A rover carries a cup in a round dish ahead of its frame, with a post beside it for the lid. This part carries both. Datum: x forward from the front face of the frame's front rail, y to the left from the rover's centre line.

- It hangs under the rail, which reaches from x = −20 to 0. M5 screws pass down at x = −10, y = 110 and 166.
- A corner post of the frame fills y = 180 and beyond, behind x = 0.
- Dish: 94 mm across, centre (50, 150), held from below by three M4 screws on a 50 mm circle, the first straight ahead.
- Lid post: 18 mm square, centre (108, 155), held from below by two M4 screws at x ± 4.5.
- The post's brace stands on the same surface, along the post's left side, and ends 31 mm ahead of its centre.
- Load: the hand may press 100 N down on the dish.
- Two per year, outdoors.

Everything here stands on one level, so a flat plate is enough: 5 mm aluminium 6061, laser-cut with all its holes and no bends.

The outline follows what it carries. A 94 mm disc backs the dish fully. A tapering arm runs on under the post and ends in a 14 mm radius, 145 mm ahead of the rail, to support the brace. Behind, a foot reaches under the full width of the rail and stops at y = 174, 6 mm short of the corner post.

A load on the dish pulls the plate down from the rail's front edge, so it bends most at the line of the M5 screws, 60 mm behind the dish's centre. There it is 73 mm wide, or 62 mm without the two holes. 100 N at 60 mm gives 6,000 N mm / (62 × 5² / 6) = 23 MPa, far below the alloy's yield. The holes are 5.5 mm for the M5 screws and 4.5 mm for the M4, so dish and post can be shifted slightly before tightening.

CAD program (FreeCAD, mm):

```python
"""Cup shelf. The front face of the rail lies at x = 305, the plate's underside at z = 0."""

import FreeCAD as App
import Part
from FreeCAD import Vector
from math import acos, atan2, cos, degrees, radians, sin

CLEAR = {2.5: 2.9, 3: 3.4, 4: 4.5, 5: 5.5, 6: 6.6, 8: 9}
TUBE = 20
FRAME_FRONT = 305
FRAME_REAR = -365
FRAME_HALF = 200
INNER_HALF = FRAME_HALF - TUBE
END_X = (FRAME_REAR + TUBE / 2, FRAME_FRONT - TUBE / 2)
DISH_AT = Vector(355, 150, 0)
DISH_D = 94
DISH_PCD = 50
SHELF_T = 5
SHELF_SCREW_Y = (110, 166)
MAST = 18
MAST_AT = Vector(413, 155, 0)
MAST_GUSSET = (22, 62, 3)


def polar(r, angle, centre=Vector(0, 0, 0)):
    return centre + Vector(r * cos(radians(angle)), r * sin(radians(angle)), 0)


def pierce(shape, points, d):
    return shape.cut([Part.makeCylinder(d / 2, SHELF_T, p) for p in points])


def lever(a, ra, b, rb):
    """Two round ends and their common tangents."""
    heading = degrees(atan2(b.y - a.y, b.x - a.x))
    spread = degrees(acos((ra - rb) / a.distanceToPoint(b)))
    a1, a2 = polar(ra, heading - spread, a), polar(ra, heading + spread, a)
    b1, b2 = polar(rb, heading - spread, b), polar(rb, heading + spread, b)
    wire = Part.Wire([
        Part.LineSegment(a1, b1).toShape(),
        Part.Arc(b1, polar(rb, heading, b), b2).toShape(),
        Part.LineSegment(b2, a2).toShape(),
        Part.Arc(a2, polar(ra, heading + 180, a), a1).toShape(),
    ])
    return Part.Face(wire).extrude(Vector(0, 0, SHELF_T))


def rounded(corners, r):
    """A polygon with round corners, as a plate."""
    points = [Vector(x, y, 0) for x, y in corners]
    plate = Part.Face(Part.makePolygon(points + points[:1])).extrude(Vector(0, 0, SHELF_T))
    upright = [e for e in plate.Edges if e.BoundBox.ZLength > SHELF_T / 2]
    return plate.makeFillet(r, upright)


DISH_SCREWS = [polar(DISH_PCD / 2, a, DISH_AT) for a in (0, 120, 240)]
MAST_SCREWS = (-4.5, 4.5)

dish = Part.makeCylinder(DISH_D / 2, SHELF_T, DISH_AT)
rail_plate = rounded([
    (FRAME_FRONT - TUBE, SHELF_SCREW_Y[0] - 10),
    (DISH_AT.x, SHELF_SCREW_Y[0]),
    (DISH_AT.x, INNER_HALF - 6),
    (FRAME_FRONT - TUBE, INNER_HALF - 6),
], 3)
mast_arm = lever(DISH_AT, 26, Vector(MAST_AT.x + MAST / 2 + MAST_GUSSET[0] - 8, MAST_AT.y, 0), 14)

shelf = dish.multiFuse([rail_plate, mast_arm]).removeSplitter()
shelf = pierce(shelf, [Vector(END_X[1], y, 0) for y in SHELF_SCREW_Y], CLEAR[5])
shelf = pierce(shelf, DISH_SCREWS + [MAST_AT + Vector(x, 0, 0) for x in MAST_SCREWS], 4.5)

result = shelf
Part.show(result)
```
